This is the main wall of a small ultra-high vacuum valve, joining its two ends and its two side ports. Heights are from its lower end face.
- Below: a cap, 41.3 mm across, butts on the end face; its 37.75 mm spigot reaches 5 mm inside.
- Above: a flange with a socket 41.55 mm across and 1.5 mm deep, whose floor is at 39.4 mm.
- Sides: two opposed tubes, 9.53 mm outside and 6.23 mm inside, with their axes in one line at 12.9 mm. Their inner ends stop 19.75 mm from the shell's axis.
- Inside, a 31.5 mm bellows moves up and down and needs at least 2 mm of space all round.
- All joints are welded from the vacuum side.
- Loads: 1 bar from outside, and 4.2 kN of axial pull.
- Baked at 200 °C. 300 a year.

Cap and flange both suit a 41.3 mm tube, so I use stock 304L tube with a 1.65 mm wall and machine only its ends and ports. The bore is 38 mm, which leaves 3.25 mm round the bellows. The 4.2 kN pull gives about 24 MPa, even counting the full width of both port sockets as missing.

It is faced to 39.4 mm, then cross-drilled 7.9 mm on one line, so that the ports stay opposed. From outside, a flat-bottomed 9.6 mm socket is milled at each port, down to 19.75 mm from the axis. It is 0.9 mm deep at the crown of the tube but only about 0.3 mm at the sides, where the wall curves away, so a shallower one would hardly locate the port tube. At least 0.75 mm of wall stays under the floor as a lip. The tube's end rests on it, and the 7.9 mm hole leaves the joint open to the torch from inside.

CAD program (build123d, mm):

```python
"""Shell."""

from build123d import *

PORT_REACH = 40.5  # height of the side ports' axis; like CAP_Z, FLANGE_Z and SHELL_Z, from the valve's lowest face
SOCKET_D = 9.6
WELD_BORE = 7.9
SHELL_D, SHELL_BORE = 41.3, 38
CAP_Z, CAP_RIM = 24.6, 3
FLANGE_Z = 65.5
PORT_SOCKET, SHELL_SOCKET = 0.9, 1.5  # depths of the seats for side tubes and shell
SHELL_Z = CAP_Z + CAP_RIM
SHELL_L = FLANGE_Z + SHELL_SOCKET - SHELL_Z
ON_BASE = (Align.CENTER, Align.CENTER, Align.MIN)


def boss(d, start, end, mode=Mode.ADD):
    """Adds a cylinder on the axis, between two heights."""
    with Locations((0, 0, start)):
        Cylinder(d / 2, end - start, align=ON_BASE, mode=mode)


def bore(d, start, end):
    boss(d, start, end, Mode.SUBTRACT)


with BuildPart() as shell:
    boss(SHELL_D, 0, SHELL_L)
    bore(SHELL_BORE, 0, SHELL_L)
    with Locations((0, 0, PORT_REACH - SHELL_Z)), Locations(Rot(Y=90), Rot(Y=-90)):
        bore(WELD_BORE, 0, SHELL_D)
        bore(SOCKET_D, SHELL_D / 2 - PORT_SOCKET, SHELL_D)

result = shell.part
```
